- Needed: 3,000 a year, two on each robot arm.
- Job: guard the encoder on the rear of a servo motor against knocks, dust and oil splashes.
- Datum: the motor's rear face, z = 0, and its axis. The face is a regular octagon, 128 mm across flats.
- Encoder: 56 mm across, 35 mm high. Its socket looks sideways at z = 26, mouth 35 mm from the axis. The plug's nose is 15 mm thick and its grip, 17 mm, starts 44 mm from the axis. The plug must go in with the guard fitted.
- Threads in the motor, angles counted anticlockwise from the socket as one looks at the rear face: four M4 on a 116 mm circle at 67.5° and every 90° on; four M3 on a 94 mm circle at 122, 150, 210 and 238°.
- The motor gets warm, and the colour must not wear off.

At 3,000 a year a mould pays, and the colour goes right through the plastic. PBT with 30 % glass stays stiff on a warm motor and resists oil.

The shell is 2.5 mm thick. A low skirt, 128 mm across and 10 mm high, covers the motor's face. A crown, 86 mm across and 39 mm high, stands over the encoder and leaves 1.5 mm above it. Four wells let the M4 screws clamp the skirt directly on the motor. Four lugs, 22 mm high, take the M3 screws, and their long holes have draft so that the mould's pins pull out.

The plug enters through a 16 mm hole at z = 26, in a flat pad about 43 mm from the axis, just inside the plug's grip. This hole lies across the mould's opening direction and needs the only slide. The plug's nose leaves a slit of 0.5 mm all round in the hole, and a skirt laid dry on the motor would let oil creep under it, so both are sealed when the guard is fitted. A self-adhesive washer of NBR rubber, 14 mm in the bore, 20 mm across and 1 mm thick, is stuck on the pad, where it grips the nose; between pad and grip there is 44 - 42.8 = 1.2 mm for it. The skirt's rim is set on a thin bead of sealant, which passes inside the M4 screws, and each lug's foot, which stands apart from the rim, on a ring of its own, so that no oil comes in along the screws. Skirt and crown taper by 2° and 3°, and the inside corners of both are rounded by 1.5 mm, so that the part fills and releases well. The feet of the wells, lugs, ribs and pad are drawn sharp, and glass-filled PBT can crack there; the mould must round them by 0.5 mm.

The part in CadQuery (millimetres):

```python
"""Large encoder cap."""

import math
import cadquery as cq

Z = cq.Vector(0, 0, 1)


def spaced(count, first=0.0):
    return [first + 360 * k / count for k in range(count)]


def bolt_circle(z, pcd, angles):
    return [cq.Vector(pcd / 2 * math.cos(math.radians(a)), pcd / 2 * math.sin(math.radians(a)), z) for a in angles]


DRAFT = math.tan(math.radians(1.2))
CLEAR = {3: 3.4, 4: 4.5, 5: 5.5, 6: 6.6, 8: 9, 10: 11, 16: 18}
CAP_WALL, CAP_CORNER = 2.5, 1.5  # the radius of its inside corners
LARGE_CAP = dict(skirt=128, skirt_h=10, crown=86, height=39, pcd=116, angles=spaced(4, 67.5), plug_z=26, lugs=[122, 150, 210, 238], scallops=[135, 225], ribs=[90, 270])
LUG_PCD, LUG_D, LUG_H = 94, 9.4, 22
SCALLOP_D, SCALLOP_DEPTH, PLUG_PAD, CAP_RIB = 24, 5, (43.5, 28), (2, 5, 26)  # the plug's pad: face, width; the ribs: thickness, reach, pitch
# A rubber washer on the plug's pad and a bead of sealant under the skirt keep out dust and oil; they aren't drawn


def oblong(width, height, radius):
    return cq.Sketch().rect(width, height).vertices().fillet(radius)


def octagon(across, radius):
    """A regular octagon with rounded corners."""
    a = across / 2
    b = a * math.tan(math.pi / 8)
    corners = [(a, -b), (a, b), (b, a), (-b, a), (-a, b), (-a, -b), (-b, -a), (b, -a)]
    return cq.Sketch().polygon(corners + corners[:1]).vertices().fillet(radius)


def boss(top, way, d, height, draft=3 * DRAFT):
    """A boss that widens along way from its top face."""
    return cq.Solid.makeCone(d / 2, d / 2 + draft * height, height, top, way)


def scooped(body, tool, radius):
    """The body with tool cut out of it and the rim of the cut rounded."""
    old = cq.Compound.makeCompound(body.edges().vals() + tool.edges().vals())
    return (
        body.cut(tool)
        .edges()
        .filter(lambda e: old.distance(cq.Vertex.makeVertex(*e.positionAt(0.5).toTuple())) > 0.01)
        .fillet(radius)
    )


def cap_body(cap, wall):
    """An encoder cap's outside, or with a wall its inside: a low skirt with wells for four screws, and a scalloped crown with lugs, ribs and a pad for the plug."""
    skirt, crown = [
        cq.Workplane()
        .placeSketch(octagon(across - 2 * wall, 7 - wall))
        .extrude(height - wall, taper=taper)
        .faces(">Z").edges().fillet(CAP_CORNER + CAP_WALL - wall)
        for across, height, taper in ((cap["skirt"], cap["skirt_h"], 2), (cap["crown"], cap["height"], 3))
    ]
    # The root of the crown, on top of the skirt
    root, reach = cap["skirt_h"] - wall, cap["crown"] / 2 + 7
    body = (
        skirt.union(crown)
        .edges(cq.selectors.BoxSelector((-reach, -reach, root - 0.1), (reach, reach, root + 0.1), boundingbox=True))
        .fillet(CAP_CORNER + wall)
    )

    pad = (
        cq.Workplane(origin=(PLUG_PAD[0] - 8, 0, 0))
        .placeSketch(oblong(16 - 2 * wall, PLUG_PAD[1] - 2 * wall, 3))
        .extrude(cap["height"] - 1 - wall, taper=1.5)
        .faces(">Z").edges().fillet(CAP_CORNER)
    )
    body = body.union(pad)

    for p in bolt_circle(LUG_H - wall, cap["crown"] + SCALLOP_D - 2 * SCALLOP_DEPTH, cap["scallops"]):
        scallop = (
            cq.Workplane(obj=boss(p, Z, SCALLOP_D + 2 * wall, cap["height"]))
            .faces("<Z").edges().fillet(CAP_CORNER + wall)
        )
        body = scooped(body, scallop, CAP_WALL / 2)

    well = (
        cq.Workplane(origin=(cap["pcd"] / 2 + 15.5 - wall, 0, CAP_WALL - wall))
        .placeSketch(oblong(40, 9 + 2 * wall, 4.2 + wall))
        .extrude(cap["height"], taper=-2)
    )
    for angle in cap["angles"]:
        body = body.cut(well.rotate((0, 0, 0), (0, 0, 1), angle))

    for p in bolt_circle(0, LUG_PCD, cap["lugs"]):
        if wall:
            body = body.cut(boss(p, Z, LUG_D - 1.5, cap["skirt_h"]))
        else:
            body = body.union(boss(p + Z * LUG_H, -Z, LUG_D, LUG_H - CAP_WALL))

    if not wall:
        thickness, reach, pitch = CAP_RIB
        low, high = cap["skirt_h"] - 1, cap["height"] - 6
        for turn in cap["ribs"]:
            for y in (-pitch / 2, pitch / 2):
                rib = (
                    cq.Workplane(origin=(cap["crown"] / 2 - 3 + (reach + 3) / 2, y, low))
                    .rect(reach + 3, thickness + 1)
                    .workplane(offset=high - low)
                    .center(1 - (reach + 3) / 2, 0)
                    .rect(2, thickness)
                    .loft(ruled=True)
                )
                body = body.union(rib.rotate((0, 0, 0), (0, 0, 1), turn))
    return body


def cap_pins(cap):
    """What the mould's pins leave free for the screws; the long ones have draft."""
    skirt = cq.Workplane().pushPoints(bolt_circle(0, cap["pcd"], cap["angles"])).circle(CLEAR[4] / 2).extrude(CAP_WALL)
    return [skirt] + [boss(p, -Z, CLEAR[3], LUG_H, DRAFT) for p in bolt_circle(LUG_H, LUG_PCD, cap["lugs"])]


cap = LARGE_CAP

shell = cap_body(cap, 0).cut(cap_body(cap, CAP_WALL))
for pin in cap_pins(cap):
    shell = shell.cut(pin)
plug = cq.Workplane("YZ", origin=(PLUG_PAD[0], 0, cap["plug_z"])).circle(16 / 2).extrude(-6)

result = shell.cut(plug)
```
